We need flotation in the space between the battery and the instrument well of a small survey boat, as a pair, one each side of the centre line: 300 pieces a year. Together they must lift 2.8 kg when the hull is flooded.

Measure x aft from the stem and z from the hull's inner floor. The battery tray ends at x 258 and the well's wall begins at x 403. The deck's underside is at z 160 from about x 322 aft; ahead of that the deck slopes up, with a backing plate under it whose lowest edge is at z 166. Keep a channel of at least 20 mm open along the centre line for bilge water. The piece enters through a hatch 118 mm long, fore and aft, and has to stay put with the boat on its side. No fixings through the hull.

The block only has to displace water and stay where it is, so it is a plain box of closed-cell polyethylene foam, sawn from plank with no tooling.

Its height is 163 mm. Under the 160 mm deck it is squeezed by 3 mm, which holds it without screws, and ahead of the deck it stays below the backing plate. It is 110 mm thick, which still passes the 118 mm hatch, and it stands close against the well. The width is 90 mm; set 12 mm off the centre line, a pair leaves a 24 mm channel for the bilge.

The volume is 110 x 90 x 163 mm, or 1.61 litres. At 30 g a litre that lifts 1.57 kg, and two lift 3.1 kg.

CAD program (build123d, mm):

```python
"""Fore buoyancy block."""

from build123d import *

WALL = 4
Z_WAIST = 236
Z_KEEL = 68
FOAM_SQUEEZE = 1.5
FOAM_H = Z_WAIST - Z_KEEL - 2 * (WALL - FOAM_SQUEEZE)
FORE_FOAM_X = (292, 402)
FORE_FOAM_W = 90


def fore_foam_section():
    """Away from the well, and up from its foot."""
    thick = FORE_FOAM_X[1] - FORE_FOAM_X[0]
    return [(0, 0), (thick, 0), (thick, FOAM_H), (0, FOAM_H)]


section = fore_foam_section()
length = FORE_FOAM_W
bores = ()

with BuildPart() as block:
    with BuildSketch(Plane.YZ):
        Polygon(*section, align=None)
        for d, centre in bores:
            with Locations(centre):
                Circle(d / 2, mode=Mode.SUBTRACT)
    extrude(amount=length / 2, both=True)

result = block.part
```
